- Carries the five air-driven bending digits of a left-hand therapy glove on the back of the hand. 200 a year, in many hand sizes.
- Datum: x to the fingertips, y to the little finger, z up; mm and degrees.
- Digit roots, (x,y,z) and (roll,pitch,fan): index (2.2,-36,-15.7) (1.5,-2.5,-8); middle (-0.2,-13.1,-11.3) (-4,-1.5,1); ring (-3.6,7.8,-13.6) (-6.5,-8.5,7); little (-8.8,29,-20.2) (-13,-1,13.5); thumb (-16.1,-70.1,-45.8) (76,26,-2.5).
- Each root, from its own origin: a moulded collar 16.8 wide, 9 long plus a 1.2 flange, z -1.7 to 12.7, with a gate mark on one side at z 4. It enters from the front; its 3 mm tube leaves behind at z 7. A steel strip's tail, 12 wide and 0.2 thick, runs back at z 0 to x -17, and the root's screw clamps it from below at x -12.8. A blocked digit turns it with 0.35 N m.
- Hand: 2 mm of foam lies between it and an arch of radius 80, crown at y -12, z -18.5. The floor of the thumb's socket rides on the thumb's base, through a 2 mm foam pad 16.5 x 16.8.
- Cover screws at (-36,-15,3), (-36,6,3), (-78,-2,1).
- Underside shell, 0.9 thick, on the arch; screws at (-32,-40), (-50,27), (-89,-26.5), (-92,17). A magnet 10 x 3 lies in its pocket at (-33,-21), top at z -14.7, and the brace keeps it there.
- All screws: thread-forming, 2.2 x 6.5, for plastics; head 4.2 x 1.8.
- Five 3 mm tubes leave at (-109,-5,-14.2) through a grommet 24 x 6.4 x 3.
- As light as possible.

Many hand sizes at 200 a year rule out a mould, and five closed sockets at five angles would be hard to draw from one. Sintered PA12 makes each size without a tool.

The sockets come first. The knuckle edge cuts their roofs back, over the little finger's root to 6.2 of its 9 mm. There a blocked digit's 0.35 N m becomes 350 / 6.2 = 56 N on roof and floor, so each root sits in a closed box with 1.4 mm side walls and a 1.6 mm rear wall. Play is 0.3 mm a side and 0.2 under the roof, and the mouth flares to lead the root in. A doorway in the rear wall passes the tube.

Mass sets the rest. The skin is 1 mm, with two windows under the cover. A thick band behind the knuckle edge ties the four finger sockets together. The thumb's socket hangs far out to the side, so a box beam with 1 mm walls runs to it from the rim, with the skin as its top.

Bosses of 4.6 mm take the underside's screws. The grommet's pocket opens downward, so it goes in from below, before its tubes.

The model, in build123d:

```python
"""Brace."""

import functools
import math
from build123d import *

WIDTH = 18  # reaches past a root on both sides
BAR_T = 1.6
STRIP_W = 12
STRIP_T = 0.2
FLOOR = STRIP_T / 2
RING_LOW = -FLOOR - BAR_T
NECK_FROM = -9
COLLAR_W = 16.8
COLLAR_TOP = 12.7
COLLAR_R = 5.9
COLLAR_FOOT_R = 1.5
COLLAR_GATE_Z = 4  # the height of the gate's mark on the collar's side
FLANGE_T = 1.2
PORT_Z = 7
ANCHOR_X = -12.8
STRIP_TAIL = -17
FLANGE_X = NECK_FROM - FLANGE_T
DIGITS = {
    "index": ((2.2, -36, -15.7), (1.5, -2.5, -8), (12, 8), 120),
    "middle": ((-0.2, -13.1, -11.3), (-4, -1.5, 1), (13, 8), 120),
    "ring": ((-3.6, 7.8, -13.6), (-6.5, -8.5, 7), (12, 8), 120),
    "little": ((-8.8, 29, -20.2), (-13, -1, 13.5), (9, 5), 90),
    "thumb": ((-16.1, -70.1, -45.8), (76, 26, -2.5), (10, 5), 90),
}
FINGERS = ["index", "middle", "ring", "little"]
BRACE_WALL = 1
BRACE_ROWS = {
    6: [(43, -36), (41, -18), (36, -8), (24, -2.5), (8, 1.5), (-12, 3), (-32, 1), (-47, -4), (-59, -12), (-70, -20), (-79, -27), (-84, -38), (-85, -52), (-82, -67)],
    -20: [(42, -36), (40, -18), (35, -8), (24, -2.5), (8, 1.5), (-12, 3), (-32, 0), (-47, -5.5), (-58, -13), (-69, -20), (-79, -26), (-85, -38), (-85.5, -52), (-82, -66)],
    -46: [(38, -36), (35, -20), (30, -10), (21, -3.5), (7, 1), (-10, 2), (-28, 0), (-42, -6), (-53, -15), (-63, -22), (-74, -27), (-81, -38), (-82, -52), (-79, -66)],
    -72: [(35, -36), (32, -21), (27, -12), (18, -5), (6, -0.5), (-8, 0.5), (-23, -1.5), (-36, -7), (-46, -16), (-54, -26), (-64, -33), (-73, -42), (-75, -54), (-72, -67)],
    -98: [(33, -36), (30, -22), (25, -13), (17, -7), (6, -3), (-6, -2), (-19, -4), (-31, -9), (-40, -18), (-47, -28), (-56, -37), (-65, -45), (-68, -56), (-66, -68)],
    -124: [(32, -38), (28, -25), (23, -17), (15, -11), (5, -7), (-5, -6), (-16, -8), (-27, -13), (-35, -21), (-41, -31), (-50, -40), (-59, -48), (-63, -58), (-62, -69)],
}
KNUCKLE_EDGE = [(0, -42), (-0.3, -32), (-1.2, -20), (-2.8, -8), (-5.2, 3), (-7.5, 13), (-10, 23), (-13, 33), (-19, 46)]  # x, y
WRIST_EDGE = [(-96, 40), (-106, 28), (-113, 15), (-116.5, 0), (-116.5, -12), (-114.3, -24)]
WING_TILT = 60  # the wing's edge is drawn square to this slope, as x and the way down it
WING_EDGE = [(1, -15), (-0.3, -26), (-1.8, -35), (-4.5, -45), (-7.8, -52), (-10.5, -57.5), (-12.7, -63), (-14.3, -70), (-15.5, -79), (-18, -87), (-24, -92), (-35, -93), (-44, -90),
             (-49, -84), (-52, -77), (-54, -69), (-56.5, -61), (-59, -54.5), (-62.3, -50), (-67, -47.5), (-75, -45.7), (-90, -43.3), (-104, -38.3), (-109.3, -33.3), (-112.5, -27), (-115, -20), (-118, -13)]
SCALLOPS = [(-1, -23.5, 2.3, 7), (-4.7, 0.5, 2.4, -7), (-9, 19, -0.6, -15)]  # where each meets the knuckle edge, and the skin's slope there
SCALLOP_L, SCALLOP_W, SCALLOP_DEEP, SCALLOP_R, SCALLOP_BLEND = 7.5, 11, 3.2, 5, 1.5
BULKHEAD_T, BULKHEAD_LIFT = 10.4, 9  # behind its front lip it ends so far above the underside's arch
SOCKET_PLAY, SOCKET_WALL, SOCKET_RIM, SOCKET_LOW = (0.3, 0.2), 1.4, 1.6, -3.4  # play at each side and under the roof; the side walls, the rear wall and the underside
SOCKET_DOOR_TOP, SOCKET_DOOR_R, SOCKET_RAMP = 10, 4, (3.5, 0.6)  # the barb's way through the rear wall, and the lead-in of floor and sides
GATE_RELIEF = (2, 0.3)  # a groove in each side wall clears the mark of the collar's gate: its width and depth
SOCKET_FILLS = [(-13, -4, -4.5, -1.8, -14.5), (-9.5, 0, -46, -44, -18.5)]  # where two walls all but meet, they are joined: x and y from and to, and the lowest z
INDEX_CHEEK_Z = -7  # below this the index's socket keeps its length, where the wing's edge draws back
RIM_T = 1
RIB_T = 1.2
SKIRT_EDGE = [(-11.5, -30), (-16.5, -35), (-25, -37), (-46, -35), (-72, -32.4), (-94, -30.8), (-103, -28.3), (-108, -22)]  # x, z of the edge on the little finger's side
WING_BOX_X, WING_BOX_FLOOR, WING_BOX_SLOPE = (-32.6, -14.2), (-46, -17), 25  # the box beam under the wing; its floor's y, z at the rim
PROPS, PROP_D = [(-78.5, -18), (-78.5, 14), (-45.5, 13)], 2.5  # posts that back the lower shell
BRACE_WINDOWS = [(-57.5, -8, 31, 38), (-93, -4, 20, 28)]  # x, y, length and width
PALM_R, PALM_Y, PALM_TOP = 80, -12, -18.5  # the underside's arch, with the foam between it and the hand
SHELL_T, SHELL_GAP, PLAY = 0.9, 0.1, 0.3
SHELL_EDGE = [(2, -46), (-58, -47), (-92, -38), (-113, -20), (-113, 12), (-92, 42), (2, 42)]
SADDLE_X, SADDLE_R = (STRIP_TAIL, -0.5), 4  # the floor of the thumb's socket rides on the thumb's base
MAGNET_D, MAGNET_T, MAGNET_AT = 10, 3, (-33, -21)
TUBE_PITCH = 4.4
EXIT = (-109, -5, -14.2)
COMB_T = 3
COMB_H = 6.4
TUBE_WAYS = {
    "thumb": [(-48, -65, -28.5), (-62, -44, -17.8), (-82, -21, -12.3)],
    "index": [(-40, -29.5, -10), (-72, -14, -11.5)],
    "middle": [(-55, -8.5, -9.5)],
    "ring": [(-60, 2.5, -11.2)],
    "little": [(-62, 14, -14)],
}
PILOT_D, PILOT_DEEP, CLEAR_D, RECESS_D = 1.7, 6, 2.6, 4.8
BOSS_D, CUP_D, CUP_H, GRIP = 4.6, 7.2, 3.8, 1.4
SHELL_SCREWS = [(-32, -40), (-50, 27), (-89, -26.5), (-92, 17)]
COVER_SCREWS = [(-36, -15, 3), (-36, 6, 3), (-78, -2, 1)]


def place(digit):
    root, (roll, pitch, fan), _, _ = DIGITS[digit]
    return Pos(*root) * Rot(0, 0, fan) * Rot(0, pitch, 0) * Rot(roll, 0, 0)


def across(x):
    return Plane.YZ.offset(x)


def arch(x, width, low, top, shoulder, foot=0, draft=0):
    """A flat-floored section with round shoulders, across the actuator at x. With draft it is widest at the port's height."""
    with BuildSketch(across(x)) as section:
        half = [(width / 2 - abs(z - PORT_Z) * math.tan(math.radians(draft)), z) for z in ((low, PORT_Z, top) if draft else (low, top))]
        Polygon(*half, *((-y, z) for y, z in half[::-1]), align=None)
        fillet(section.vertices().group_by(Axis.Y)[-1], shoulder)
        if foot:
            fillet(section.vertices().group_by(Axis.Y)[0], foot)
    return section.sketch


def block(x0, x1, y0, y1, z0, z1):
    return Solid.make_box(x1 - x0, y1 - y0, z1 - z0, Plane((x0, y0, z0)))


def post(x, y, z0, z1, d):
    return Solid.make_cylinder(d / 2, z1 - z0, Plane((x, y, z0)))


@functools.cache
def skin(inset=0):
    """All that lies under the brace's skin, inset below it."""
    wires = []
    for x, row in BRACE_ROWS.items():
        row = [Vector(x, y, z) for y, z in row]
        ways = [(row[min(i + 1, len(row) - 1)] - p).normalized() + (p - row[max(i - 1, 0)]).normalized() if 0 < i < len(row) - 1 else row[min(i + 1, len(row) - 1)] - row[max(i - 1, 0)] for i, p in enumerate(row)]
        points = [p + Vector(0, -w.Z, w.Y).normalized() * inset for p, w in zip(row, ways)]
        floor = [Vector(x, p.Y, -80 - inset) for p in (points[-1], points[0])]
        wires.append(Wire([Edge.make_spline(points, parameters=list(range(len(points)))), *Wire.make_polygon([points[-1], *floor, points[0]], close=False).edges()]))
    return Solid.make_loft(wires)


def palm(grow=0):
    """The underside's arch, over foam and hand."""
    return Solid.make_cylinder(PALM_R + grow, 150, Plane((-135, PALM_Y, PALM_TOP - PALM_R), z_dir=(1, 0, 0)))


def palm_z(y, grow=0):
    return PALM_TOP - PALM_R + math.sqrt((PALM_R + grow) ** 2 - (y - PALM_Y) ** 2)


@functools.cache
def brace_plan():
    with BuildPart() as plan:
        with BuildSketch():
            with BuildLine():
                Spline(KNUCKLE_EDGE)
                Line(KNUCKLE_EDGE[-1], WRIST_EDGE[0])
                Spline(WRIST_EDGE)
                Polyline(WRIST_EDGE[-1], (-104, -95), (KNUCKLE_EDGE[0][0], -95), KNUCKLE_EDGE[0])
            make_face()
        extrude(amount=75, both=True)
    return plan.part


@functools.cache
def wing_plan():
    with BuildPart() as plan:
        with BuildSketch(Plane.XY.rotated((WING_TILT, 0, 0))):
            with BuildLine():
                Spline(WING_EDGE)
                Polyline(WING_EDGE[-1], (WING_EDGE[-1][0], 60), (WING_EDGE[0][0], 60), WING_EDGE[0])
            make_face()
        extrude(amount=80, both=True)
    return plan.part


def knuckle_band(front, back, y0, y1):
    """What lies between two distances behind the knuckle edge."""
    with BuildPart() as band:
        with BuildSketch():
            with BuildLine():
                rows = [[(x - by, y) for x, y in [(0, -52), *KNUCKLE_EDGE]] for by in (front, back)]
                for row in rows:
                    Spline(row)
                for k in (0, -1):
                    Line(rows[0][k], rows[1][k])
            make_face()
        extrude(amount=45, both=True)
        add(block(-50, 20, y0, y1, -44, 44), mode=Mode.INTERSECT)
    return band.part


def shell_plan(inset=0):
    with BuildPart() as plan:
        with BuildSketch() as outline:
            Polygon(*SHELL_EDGE[::-1], align=None)
            fillet([v for v in outline.vertices() if v.X < 0], 14)
            if inset:
                offset(amount=-inset)
        extrude(amount=40, both=True)
    return plan.part


def front_corner(radius, back=0):
    """What rounds the underside's front corner, beside the web of the thumb."""
    x, y = KNUCKLE_EDGE[0][0] - back - radius, SHELL_EDGE[0][1] + radius
    return block(x, x + 10, y - 10, y, -40, 10) - post(x, y, -40, 10, 2 * radius)


def wing_box(wall=0):
    """A beam from the rim to the thumb's socket, with the skin for its top."""
    return Pos(0, *WING_BOX_FLOOR) * Rot(WING_BOX_SLOPE, 0, 0) * block(WING_BOX_X[0] + wall, WING_BOX_X[1] - wall, -45, 15, wall, 20)


@functools.cache
def socket_walls():
    """A socket before it is hollowed, up to the skin, and the tongue behind it that the root is screwed to."""
    half = COLLAR_W / 2 + SOCKET_PLAY[0] + SOCKET_WALL
    with BuildPart() as walls:
        add(block(FLANGE_X - SOCKET_RIM, SADDLE_X[1], -half, half, SOCKET_LOW, 25))
        chamfer(walls.edges().filter_by(Axis.X).group_by(Axis.Z)[0], SOCKET_WALL)
        add(post(ANCHOR_X, 0, SOCKET_LOW, -FLOOR, 2 * (ANCHOR_X - STRIP_TAIL)))
    return walls.part


@functools.cache
def root_room():
    """The root slides in from the front until its flange meets the rear wall. The collar lies on the floor, and the strip's tail on the step behind it."""
    side, roof = SOCKET_PLAY
    width, top, shoulder = COLLAR_W + 2 * side, COLLAR_TOP + roof, COLLAR_R + side
    with BuildPart() as room:
        rows = ((FLANGE_X, 0), (-SOCKET_RAMP[0], 0), (SOCKET_RAMP[0], 2 * SOCKET_RAMP[1]))
        loft([arch(x, width + flare, RING_LOW - flare, top, shoulder, COLLAR_FOOT_R - side) for x, flare in rows], ruled=True)
        add(block(STRIP_TAIL, NECK_FROM - PLAY, -WIDTH, WIDTH, SOCKET_LOW, -FLOOR), mode=Mode.SUBTRACT)
        with BuildSketch(across((NECK_FROM - GATE_RELIEF[0]) / 2)):
            with Locations((0, COLLAR_GATE_Z)):
                Rectangle(width + 2 * GATE_RELIEF[1], GATE_RELIEF[0])
        extrude(amount=-NECK_FROM)
        extrude(arch(NECK_FROM, STRIP_W + 2 * side, -FLOOR, SOCKET_DOOR_TOP, SOCKET_DOOR_R), amount=STRIP_TAIL - NECK_FROM - PLAY)
        for hollow in cup(ANCHOR_X, 0, -FLOOR, 3):
            add(hollow)
    return room.part


def scallop(x, y, z, slope):
    """A round-bottomed vee between two roots, which runs out toward the wrist."""
    def vee(ahead, low):
        with BuildSketch(across(ahead)) as section:
            rise = 2 * SCALLOP_DEEP
            Polygon((0, low), (SCALLOP_W, low + rise), (-SCALLOP_W, low + rise), align=None)
            fillet(section.vertices().sort_by(Axis.Y)[0], SCALLOP_R)
        return section.sketch

    return Pos(x, y, z) * Rot(slope, 0, 0) * loft([vee(SCALLOP_L / 2, -1.7 * SCALLOP_DEEP), vee(-1.5 * SCALLOP_L, 0.3 * SCALLOP_DEEP)], ruled=True, mode=Mode.PRIVATE)


def cup(x, y, seat, deep=12):
    """The recess and the hole of a screw that is driven from below."""
    return [post(x, y, seat - GRIP - deep, seat - GRIP, RECESS_D), post(x, y, seat - GRIP - deep, seat + 1, CLEAR_D)]


def shell_seat(y):
    return palm_z(y) + CUP_H


def comb_room(x, length, grow):
    """The strain relief's outline, open downward."""
    half = 2 * TUBE_PITCH + COMB_H / 2 + grow
    return extrude(Pos(0, EXIT[1], EXIT[2]) * arch(x, 2 * half, -12, COMB_H / 2 + grow, COMB_H / 2 + grow), amount=length, mode=Mode.PRIVATE)


@functools.cache
def make_brace():
    with BuildPart() as inside:  # walls, sockets and bosses under the skin
        add(shell_plan())
        add(shell_plan(RIM_T), mode=Mode.SUBTRACT)
        add(block(-14, 10, -44, 60, -45, 45), mode=Mode.SUBTRACT)
        x, y, _ = TUBE_WAYS["thumb"][1]
        add(block(x - 4, x + 10, y - 6, y + 2, -40, 0), mode=Mode.SUBTRACT)  # the thumb tube's doorway
        half = 2 * TUBE_PITCH + COMB_H / 2 + RIB_T
        add(block(SHELL_EDGE[3][0] + RIM_T / 2, EXIT[0] + COMB_T / 2 + RIB_T, EXIT[1] - half, EXIT[1] + half, -30, 10))  # the strain relief's seat runs back into the rim
        for x, y in PROPS:
            add(post(x, y, -30, 10, PROP_D))
        for thickness, lift in ((BULKHEAD_T, BULKHEAD_LIFT), (RIB_T, 0)):
            add(knuckle_band(-1, thickness, SHELL_EDGE[0][1], 45) - palm(lift))
        for digit in FINGERS:
            add(place(digit) * socket_walls())
        for fill in SOCKET_FILLS:
            add(block(*fill, 10))
        add([palm(SHELL_T + SHELL_GAP), front_corner(RIM_T)], mode=Mode.SUBTRACT)
        add(post(*MAGNET_AT, magnet_seat() + MAGNET_T + PLAY, 10, PROP_D))  # keeps the magnet in its pocket
        for x, y in SHELL_SCREWS:
            add(post(x, y, shell_seat(y), 10, BOSS_D))
        rim = SHELL_EDGE[0][1]
        add(wing_box() & block(-40, 0, -90, rim + 0.5, -50, 10))
        add(wing_box(RIM_T) & block(-40, 0, -90, rim + 1.5, -50, 10), mode=Mode.SUBTRACT)
        add(block(WING_BOX_X[0], WING_BOX_X[0] + RIB_T, rim, SHELL_SCREWS[0][1], WING_BOX_FLOOR[1], 10))  # its rear wall runs on as a rib
        add(block(WING_BOX_X[0], WING_BOX_X[0] + RIB_T, SHELL_SCREWS[0][1], MAGNET_AT[1], -6, 10))
        add(place("thumb") * (socket_walls() + extrude(saddle_outline(-FLOOR), amount=SOCKET_LOW + FLOOR, mode=Mode.PRIVATE)))
    with BuildPart() as brace:
        add(skin())
        add(brace_plan(), mode=Mode.INTERSECT)
        for dimple in (scallop(*row) for row in SCALLOPS):
            add(dimple, mode=Mode.SUBTRACT)
            back = brace.faces().filter_by(GeomType.BSPLINE).sort_by(SortBy.AREA)[-1]
            fillet([edge for edge in back.edges() if edge.center().X > -20 and dimple.distance_to(edge @ 0.5) < 0.01], SCALLOP_BLEND)
        add(skin(BRACE_WALL) - inside.part, mode=Mode.SUBTRACT)
        add(wing_plan() + block(-20, 5, SHELL_EDGE[0][1] - 1, 0, -40, INDEX_CHEEK_Z), mode=Mode.INTERSECT)
        with BuildSketch(Plane.XZ.offset(-27)):
            with BuildLine():
                Spline(SKIRT_EDGE)
                Polyline(SKIRT_EDGE[-1], (SKIRT_EDGE[-1][0], -80), (SKIRT_EDGE[0][0], -80), SKIRT_EDGE[0])
            make_face()
        extrude(amount=20, dir=(0, 1, 0), mode=Mode.SUBTRACT)
        for digit in DIGITS:
            add(place(digit) * root_room(), mode=Mode.SUBTRACT)
        for x, y, z in COVER_SCREWS:  # seats for the cover's posts
            add(post(x, y, z - 2 * GRIP, z, CUP_D))
            add([post(x, y, z - 8, z - GRIP, RECESS_D), post(x, y, z - 8, z, CLEAR_D)], mode=Mode.SUBTRACT)
        for x, y in SHELL_SCREWS:
            add(post(x, y, shell_seat(y), shell_seat(y) + PILOT_DEEP, PILOT_D), mode=Mode.SUBTRACT)
        add(comb_room(EXIT[0] - COMB_T / 2, COMB_T, 0), mode=Mode.SUBTRACT)
        add(comb_room(EXIT[0] - 5, 10, -1.2), mode=Mode.SUBTRACT)
        for x, y, length, width in BRACE_WINDOWS:  # under the cover
            with BuildSketch(Plane.XY.offset(-12)):
                with Locations((x, y)):
                    RectangleRounded(length, width, 5)
            extrude(amount=18, mode=Mode.SUBTRACT)
    return brace.part


def saddle_outline(z):
    with BuildSketch(Plane.XY.offset(z)) as outline:
        with Locations((sum(SADDLE_X) / 2, 0)):
            RectangleRounded(SADDLE_X[1] - SADDLE_X[0], COLLAR_W, SADDLE_R)
    return outline.sketch


def magnet_seat():
    return palm_z(MAGNET_AT[1] + MAGNET_D / 2, SHELL_T)


result = make_brace()
```
